Over the camera of an inspection drone there is room for a small platform for the flight electronics. It stands on four M3 pillars at x = ±57, y = ±76 from the camera's axis. It carries a power board of 104 by 84 on M3 screws at x = ±48, y = 1 and 77, and ahead of that board an autopilot (44 by 70, 85 g) and a radio (28 by 56, 45 g), side by side and stuck on with foam tape. Everything together stays under 0.3 kg, at up to 3.8 g. The platform goes in from above, already loaded, through a hatch that leaves 127 of width at y = -85 and more toward +y. The autopilot's sensors dislike a springy base. Build rate: 40 a year.

Eleven newtons at 3.8 g is a light load, so stiffness and mass decide. Birch plywood 4 thick is stiff for its weight, doesn't conduct under a circuit board, and is laser-cut with all its holes at once.

The outline is 126 by 168 with 6 mm corners. It leaves 6 beyond the pillars' centres at the sides and 8 at the ends, and just passes the hatch where that is 127 wide.

All eight holes are 3.4, clearance for M3. The pillars take screws from above, so the loaded platform comes out as one unit.

Under the power board a window of 84 by 62 saves about 14 g. The board stands on its own four screws and needs no support there, and 21 of plywood remain on each side of the window. The forward half stays whole, as a bonding face for autopilot and radio.

The model, in CadQuery:

```python
"""Avionics deck. Stands on four posts over the camera."""

import cadquery as cq

THIN = 4
CLEAR = {3: 3.4, 4: 4.5, 5: 5.5, 6: 6.6}
CAMERA_Y = -463
POSTS = (57, 76)
BOARD_Y = -424
BOARD_HOLES = (48, 38)


def corners(x, y):
    return [(i * x, j * y) for i in (1, -1) for j in (1, -1)]


window = (
    cq.Workplane("XY", origin=(0, BOARD_Y - CAMERA_Y, 0))
    .box(84, 62, THIN, centered=(True, True, False))
    .edges("|Z")
    .fillet(12)
)

deck = (
    cq.Workplane("XY")
    .box(2 * POSTS[0] + 12, 2 * POSTS[1] + 16, THIN, centered=(True, True, False))
    .edges("|Z")
    .fillet(6)
    .faces(">Z")
    .workplane(origin=(0, 0, THIN))
    .pushPoints(corners(*POSTS) + [(x, y + BOARD_Y - CAMERA_Y) for x, y in corners(*BOARD_HOLES)])
    .hole(CLEAR[3])
    .cut(window)
)

result = deck
```
